- Job: outer corner of a 2.42 m high machine enclosure. It joins two walls at a right angle and leaves room inside for cables.
- Datum: the corner where the walls' outer faces would meet, and the floor.
- Wall panels begin 526 mm from the corner on both sides, up to z = 2,290. Their edge flanges are 70 mm deep, with holes for M6 screws 35 mm in (6.6 mm on one wall, 8.7 mm on the other), at z = 620, 1,130, 1,640 and 2,150.
- An inner liner needs M4 threads 510 mm from the corner, 70 mm in from each outer face, at z = 560, 1,000, 1,440 and 1,880.
- Faceted caps close the corner's lowest and highest 495 mm. On each wall face their sheet covers the band between x + z = 538 and 628 mm, z counted from the floor or from the top. The triangle outside that band must stay free.
- Two inner decks are welded into each column, with their tops at z = 498 and 1,950. A foot under the lower one, anchored to the floor, carries the column. In one column the decks also carry a mast and tracker, about 20 kg.
- 80 a year.

The column is long, thin-walled and lightly loaded, so I fold it from one 2 mm sheet of S235. Six bends of 5 mm inside radius give it two 426 mm faces, a flat across the corner, 70 mm flanges and 25 mm lips. The flat starts 100 mm from the corner on each side and breaks the sharp edge.

The flanges match the panels' depth. Holes of 8.7 mm take M6 clinch nuts, so the panels can be bolted from one side. In the wall with 8.7 mm holes a 10 mm screw head would bear on a ring only 0.65 mm wide, so washers go under the heads there. The lips take M4 clinch nuts for the liner through 5.4 mm holes.

The sheet runs from z = 130 to 2,290. At both ends it is cut away along x + z = 590, in the middle of the caps' band, which leaves about 27 mm of overlap for welding. These cuts belong to the flat blank, so the laser makes them before bending.

Folded flanges and lips stiffen the open section; the decks and caps, welded in, close its ends.

CAD program (CadQuery, mm):

```python
"""Corner column."""

import math

import cadquery as cq


def grid(us, vs):
    return [(u, v) for u in us for v in vs]


def spaced(first, last, count):
    return [first + (last - first) * k / (count - 1) for k in range(count)]


CLINCH = {3: (4.2, 6.3, 1.5), 4: (5.4, 7.9, 2), 6: (8.7, 11, 4)}  # self-clinching nuts: shank, body, height
CELL, WALL_TOP, PANEL, RIB, SHEET, WALL_BEND = 4100, 2420, 762, 70, 2, 5
CORNER = CELL / 2 - 2 * PANEL
EDGE = 100
PANEL_TOP = 2290
COLUMN_LOW = 130
DECK_TOP = 1950
WALL_BOLTS = grid((35,), spaced(620, 2150, 4))
LINER_HOLES = grid((CORNER - 16,), spaced(560, 1880, 4))


def both_legs(leg):
    """The leg along x, followed by its mirror image along y."""
    return leg + [p[::-1] for p in leg[::-1]]


def upright_at(points):
    """Edge filter: the edges centred over any of the points."""
    return lambda e: any(math.hypot(e.Center().x - x, e.Center().y - y) < 0.01 for x, y in points)


outer = both_legs([(CORNER - 25, RIB), (CORNER, RIB), (CORNER, 0), (EDGE, 0)])
inner = both_legs([
    (CORNER - 25, RIB - SHEET),
    (CORNER - SHEET, RIB - SHEET),
    (CORNER - SHEET, SHEET),
    (EDGE + SHEET * math.tan(math.radians(22.5)), SHEET),
])

# bent sheet, the inside of the bends first
part = (
    cq.Workplane("XY", origin=(0, 0, COLUMN_LOW))
    .polyline(outer + inner[::-1])
    .close()
    .extrude(PANEL_TOP - COLUMN_LOW)
)
part = part.edges("|Z").filter(upright_at(inner[1:-1])).fillet(WALL_BEND)
part = part.edges("|Z").filter(upright_at(outer[1:-1])).fillet(WALL_BEND + SHEET)

# way: the sign of the plane's normal along its axis
SIDES = (("YZ", 1), ("XZ", -1))

for end, level in ((PANEL_TOP, DECK_TOP), (COLUMN_LOW, WALL_TOP - DECK_TOP)):
    part = part.cut(
        cq.Workplane("XY", origin=(0, 0, min(end, level))).rect(240, 240).extrude(abs(end - level))
    )
    for plane, way in SIDES:
        part = part.cut(
            cq.Workplane(plane)
            .workplane(offset=-1 * way)
            .polyline([(120, level), (460, end), (120, end)])
            .close()
            .extrude(6 * way)
        )

for plane, way in SIDES:
    bolts = (
        cq.Workplane(plane)
        .workplane(offset=(CORNER - 5) * way)
        .pushPoints(WALL_BOLTS)
        .circle(CLINCH[6][0] / 2)
        .extrude(5 * way)
    )
    liner = (
        cq.Workplane(plane)
        .workplane(offset=(RIB - SHEET) * way)
        .pushPoints(LINER_HOLES)
        .circle(CLINCH[4][0] / 2)
        .extrude(SHEET * way)
    )
    part = part.cut(bolts).cut(liner)

result = part
```
